When a pool robot's pump stops, or its filter basket is lifted out, the debris must not fall back through the inlet. This one-way closure lies on a flat deck over a mouth of 30 x 150 mm. A bar 8 mm wide and 154 mm long clamps it behind the mouth, with three 2.9 mm screws spaced 60 mm, on a line 7.5 mm behind the mouth's rear edge. The pump draws with up to 0.05 bar and should lift it to 60 degrees; shut, it carries about 3 N of wet leaves and sand. Chlorinated salt water, 40,000 a year.

A rubber sheet is its own hinge, so there is no pin for sand to jam. EPDM stands chlorinated water, and a flat shape can be die cut with no mould.

The flap is 47 x 158 mm and laps the mouth by 4 mm in front and at both ends. Behind, it runs right under the bar, with three 3.2 mm holes for the screws.

I take 1.5 mm of thickness. Bent through 60 degrees over its free 37 mm, the rubber is strained by only a few per cent, and some 100 Pa opens it, against the 5,000 Pa that the pump can give. Under the debris it sags by perhaps 5 mm, with rubber of 3 N/mm². That draws its front edge back by about 2 mm of the 4 mm lap, so it should stay on the deck; a thinner sheet would sag more. The corners are rounded to 3 mm.

The model, in CadQuery:

```python
"""Inlet flap."""

import cadquery as cq

INLET = (193, 223, 75)  # x from, x to, half width
FLAP_SCREWS = (-60, 0, 60)
FLAP_X = 230.5

FLAP_T, FLAP_HOLE = 1.5, 3.2
X0, X1 = INLET[0] - 4, FLAP_X + 5.5
HALF_WIDTH = INLET[2] + 4

flap = (
    cq.Workplane("XY")
    .moveTo((X0 + X1) / 2, 0)
    .rect(X1 - X0, 2 * HALF_WIDTH)
    .extrude(FLAP_T)
    .edges("|Z")
    .fillet(3)
    .cut(
        cq.Workplane("XY")
        .pushPoints([(FLAP_X, y) for y in FLAP_SCREWS])
        .circle(FLAP_HOLE / 2)
        .extrude(FLAP_T)
    )
)

result = flap
```
